In the wrist of a toy-system robot, a motor shaft has to drive a slip clutch five thirds as fast as itself. The clutch's rim is a bought gear with 24 teeth, module 1, 20° pressure angle and a face 5.6 mm wide. Its teeth stand 0.8 mm above the pitch line. The two axles lie 32 mm apart. The clutch lets go at 0.025 N m.

Design the driving gear. It turns with a 4.8 mm cross axle whose arms are 1.8 mm thick, and may fill 8 mm of that axle. When crews rebuild the arm they'll want to fix cranks and links to its face, with the system's 4.9 mm pins, whose collars are 5.9 mm across, and its cross axles, on the usual 8 mm spacing. It's for dry indoor use, and one a year is enough.

A ratio of 5:3 at 32 mm centres gives 40 teeth in module 1, so the gear is 41.6 mm across its tips. One piece in fine detail means resin printing.

The load is light: 0.025 N m at the clutch's 12 mm radius is 2 N on the teeth. A solid disc would be waste, so a 1.6 mm web carries a 3.8 mm wide rim, with 1.6 mm of material under the tooth roots.

The face takes twelve 4.9 mm pin holes, 8 mm apart. Each has a 6.8 mm sleeve as deep as the rim, because the bare web would give a pin little hold. Four more cross holes sit 8 mm from the centre, for off-centre axles. Each has a 6.2 mm sleeve as deep as the rim, which grips an axle over 3.8 mm; the bare web would grip it over only 1.6 mm, too little here too.

The centre hub is 7.8 mm long, so the cross hole holds the gear square on its axle. But it is 6.2 mm across, and the collar of a pin in any of the four inner holes would run 0.4 mm into a plain hub, so the pin couldn't seat. Both ends of the hub therefore have a recess 6.2 mm across and 0.8 mm deep, centred on each of those four holes. Beside the cross hole the recesses leave a wall of 0.48 mm at the thinnest.

The model, in build123d:

```python
"""Gear 40."""

import math
from functools import cache
from build123d import *

PITCH = 8
PLAY = 0.2  # an element is this much short of its pitches
THICK = PITCH - PLAY
HOLE_D = 4.9
SLEEVE_D = 6.8  # the wall round a pin hole
RECESS_D = 6.2  # also the hub, and the wall round a cross hole
RECESS_H = 0.8  # takes half of a pin's collar
CROSS_D = 4.75  # a cross hole grips the axle's four tips
CROSS_ARM = 1.82
PRESSURE_ANGLE = 20
ADDENDUM = 0.8
DEDENDUM = 1.05
BACKLASH = 0.14  # off each wheel's teeth, in modules
GEAR_FACE = 3.8
GEAR_WEB = 1.6
GEAR_RIM = 1.6


def polar(r, degrees):
    return r * math.cos(math.radians(degrees)), r * math.sin(math.radians(degrees))


def row(count):
    """Places of count holes or studs about the middle."""
    return [(k - (count - 1) / 2) * PITCH for k in range(count)]


@cache
def cross(across=CROSS_D, arm=CROSS_ARM):
    """The section of a cross hole or a cross axle."""
    with BuildSketch() as section:
        Rectangle(PITCH, arm)
        Rectangle(arm, PITCH)
        Circle(across / 2, mode=Mode.INTERSECT)
    return section.sketch


def flank(teeth, module, tip, root, backlash):
    """One involute flank from root to tip: (radius, degrees from the middle of the tooth)."""
    pitch_r = module * teeth / 2
    base_r = pitch_r * math.cos(math.radians(PRESSURE_ANGLE))
    involute = lambda r: math.tan(a := math.acos(min(base_r / r, 1))) - a
    start = max(base_r, root)
    radii = [root] * (root < start) + [start, (start + tip) / 2, tip]
    return [(r, math.degrees((math.pi / 2 - backlash) / teeth + involute(pitch_r) - involute(r))) for r in radii]


@cache
def toothed(teeth, module=1, addendum=ADDENDUM, dedendum=DEDENDUM, backlash=BACKLASH):
    """The outline of a spur gear with a tooth on +X."""
    side = flank(teeth, module, module * (teeth / 2 + addendum), module * (teeth / 2 - dedendum), backlash)
    edges, step = [], 360 / teeth
    for k in range(teeth):
        rising, falling = ([polar(r, k * step + way * a) for r, a in side] for way in (-1, 1))
        for points in (rising, falling):
            edges.append(Edge.make_three_point_arc(*points[-3:]))
            edges += [Edge.make_line(*points[:2])] * (len(points) > 3)
        edges.append(Edge.make_line(rising[-1], falling[-1]))
        edges.append(Edge.make_line(falling[0], polar(side[0][0], (k + 1) * step - side[0][1])))
    with BuildSketch() as outline:
        make_face(edges)
    return outline.sketch


@cache
def spur_gear(teeth, pin_holes=(), cross_holes=()):
    """A gear with a cross hole in a hub one pitch long; if pin holes are given, it has a thin web with a sleeve round each hole, and a hub recessed for the pins' collars."""
    with BuildPart() as part:
        extrude(toothed(teeth), amount=GEAR_FACE / 2, both=True)
        if pin_holes:
            with BuildSketch(Plane.XY.offset(GEAR_WEB / 2), Plane.XY.offset(-GEAR_FACE / 2)):
                Circle(teeth / 2 - DEDENDUM - GEAR_RIM)
                with Locations(*pin_holes):
                    Circle(SLEEVE_D / 2, mode=Mode.SUBTRACT)
                with Locations(*cross_holes):
                    Circle(RECESS_D / 2, mode=Mode.SUBTRACT)
            extrude(amount=(GEAR_FACE - GEAR_WEB) / 2, mode=Mode.SUBTRACT)
        Cylinder(min(RECESS_D / 2, teeth / 2 - DEDENDUM - PLAY / 4), THICK)
        if pin_holes:
            with Locations(*pin_holes):
                Cylinder(HOLE_D / 2, THICK, mode=Mode.SUBTRACT)
            with Locations(*[(x, y, z) for x, y in pin_holes for z in (-THICK / 2, THICK / 2)]):  # only the inner holes' recesses meet the hub
                Cylinder(RECESS_D / 2, 2 * RECESS_H, mode=Mode.SUBTRACT)
        with BuildSketch(), Locations((0, 0), *cross_holes):
            add(cross())
        extrude(amount=THICK, both=True, mode=Mode.SUBTRACT)
    return part.part


result = spur_gear(40, tuple(((x, y) for x in row(4) for y in row(4) if min(abs(x), abs(y)) < PITCH)), tuple((polar(PITCH, 90 * k) for k in range(4))))
```
